The robot's drive wheels need tyres that grip smooth classroom floors and table tops.

Each fits a plastic hub. Measured from the wheel's middle plane, the hub's rim is 28.4 mm in diameter and reaches 5.6 mm to each side. A ridge of 30 mm diameter covers the middle 8.4 mm. The axle is 21.5 mm above the floor. On the inboard side the circuit board's edge is 11 mm from the middle plane.

The motor drives with 41 mN·m at most. The car weighs under 300 g, but a leaning pupil can press one wheel down with 50 N. The repair bench should be able to change a tyre by hand, without glue. Make 6,000 a year.

Grip and a glueless fit both call for rubber. Natural rubber, pressed in a mould, stretches enough for the job.

The outside is 43 mm across, twice the axle height. The 19 mm width leaves 1.5 mm to the board's edge. Two beads sit on the rim either side of the ridge. Their 27.8 mm bore is 0.6 under the rim, a 2% stretch, and they stretch 8% to pass the ridge.

Between the beads the tyre is hollow out to 36 mm, which leaves 3.5 mm of rubber, tread included, so that it can flatten on the floor. How far it flattens under 50 N needs a test. Twenty curved grooves, 1.4 mm deep, cut the tread into blocks.

The hollow is an undercut, so the mould has a loose core. The tyre comes out on it and is peeled off by hand, with the beads stretching about 30%.

The part in FreeCAD (millimetres):

```python
"""Tyre."""

import FreeCAD as App
import Part
from FreeCAD import Vector

SIDES = (-1, 1)  # the two halves of the tread, either side of the middle plane
WHEEL_D = 43
TYRE_W = 19
SHOULDER_R, TREAD_DEPTH, BLOCKS, GROOVE_W, GROOVE_BOW, GROOVE_STEP = 3.5, 1.4, 20, 2.1, 0.9, 0.5
TYRE_MOUTH_R = 15.1
TYRE_ROOM_R = 18
TYRE_GRIP = 0.6  # on the diameter: the beads are stretched 2%
HUB_R = 14.2
HUB_W = 11.2
RIDGE_W = 8.4

O, Z = Vector(0, 0, 0), Vector(0, 0, 1)


def rims(shape, radius):
    """The round edges of this radius."""
    return [e for e in shape.Edges if isinstance(e.Curve, Part.Circle) and abs(e.Curve.Radius - radius) < 0.01]


r, side = WHEEL_D / 2, TYRE_W / 2

# an S across the tread, stepped in the middle
halves = []
for way in SIDES:
    a, b = [[Vector(r - 5, way * (y + shift), way * z) for y, z in ((GROOVE_STEP, -0.3), (GROOVE_STEP + GROOVE_BOW, side / 2), (0, side + 0.5))]
            for shift in (-GROOVE_W / 2, GROOVE_W / 2)]
    outline = Part.Wire([
        Part.Arc(*a).toShape(),
        Part.LineSegment(a[2], b[2]).toShape(),
        Part.Arc(*b).toShape(),
        Part.LineSegment(b[0], a[0]).toShape(),
    ])
    halves.append(Part.Face(outline).extrude(Vector(6, 0, 0)))
groove = halves[0].fuse(halves[1]).removeSplitter()

carcass_w = TYRE_W + 0.6
carcass = Part.makeCylinder(r - TREAD_DEPTH, carcass_w, Vector(0, 0, -carcass_w / 2))
carcass = carcass.makeFillet(SHOULDER_R, rims(carcass, r - TREAD_DEPTH))
groove = groove.cut(carcass.rotated(O, Z, 180))  # the seam faces away from the groove

bead = HUB_R - TYRE_GRIP / 2
half = [(TYRE_ROOM_R, RIDGE_W / 2), (bead, RIDGE_W / 2), (bead, HUB_W / 2), (TYRE_MOUTH_R, side), (r, side)]
section = [Vector(x, 0, z) for x, z in half + [(x, -z) for x, z in reversed(half)]]
tyre = Part.Face(Part.makePolygon(section + section[:1])).revolve(O, Z, 360)
tyre = tyre.makeFillet(1.5, rims(tyre, TYRE_ROOM_R))
tyre = tyre.makeFillet(SHOULDER_R, rims(tyre, r))
tyre = tyre.cut([groove.rotated(O, Z, i * 360 / BLOCKS) for i in range(BLOCKS)]).removeSplitter()

result = tyre
Part.show(result)
```
